To renew the seals of a vacuum valve, a technician reaches into a slot 34.5 mm high and twists a sealing ring 4° to free it; this part gives the fingers their hold and stays on the ring in service. It stands radially on the ring's rim, midway between faces 12 mm apart, in an M6 hole threaded 11 mm deep. With the ring lifted, the slot's roof is 0.5 mm above its upper face, and a gate swings past 3.5 mm below its lower face. Allow for a 100 N pull at the tip, vacuum, baking at 120 °C and no paint, zinc or ordinary grease; the yearly need is 200.

The grip is 11 mm across, so it stays 0.5 mm inside both faces of the ring. With the ring lifted, that leaves 1 mm to the roof and 4 mm to the swinging gate. It stands 24 mm out from the rim, enough for two fingers.

The M6 stud is 9.5 mm long and ends before the 11 mm thread does, so the shoulder tightens on the rim. A 2 mm undercut of 4.7 mm diameter clears the thread at the shoulder.

That undercut is the weak section: 100 N x 24 mm = 2.4 N m gives about 235 MPa. Soft stainless such as 303 yields near there, so the handle is 17-4PH, which also stays bare in vacuum.

A 3 mm cross hole, 18 mm from the shoulder, takes a tommy bar for tightening. The part is turned from bright bar and threaded at one end.

The part in FreeCAD (millimetres):

```python
"""Ring handle."""

import FreeCAD as App
import Part
from FreeCAD import Vector

X = Vector(1, 0, 0)
Z = Vector(0, 0, 1)


def turned(profile):
    """A profile of (r, z) revolved about z."""
    points = [Vector(r, 0, z) for r, z in profile]
    face = Part.Face(Part.makePolygon(points + points[:1]))
    return face.revolve(Vector(0, 0, 0), Z, 360)


def solid(profile):
    return [(0, profile[0][1]), *profile, (0, profile[-1][1])]


HANDLE_PROFILE = [
    (4.5, -24), (5.5, -23), (5.5, 0),
    (2.35, 0), (2.35, 2), (3, 2),  # groove
    (3, 8.8), (2.3, 9.5),
]
TOMMY, TOMMY_D = Vector(-6, 0, -18), 3

handle = turned(solid(HANDLE_PROFILE))
handle = handle.cut(Part.makeCylinder(TOMMY_D / 2, 12, TOMMY, X))

result = handle
Part.show(result)
```
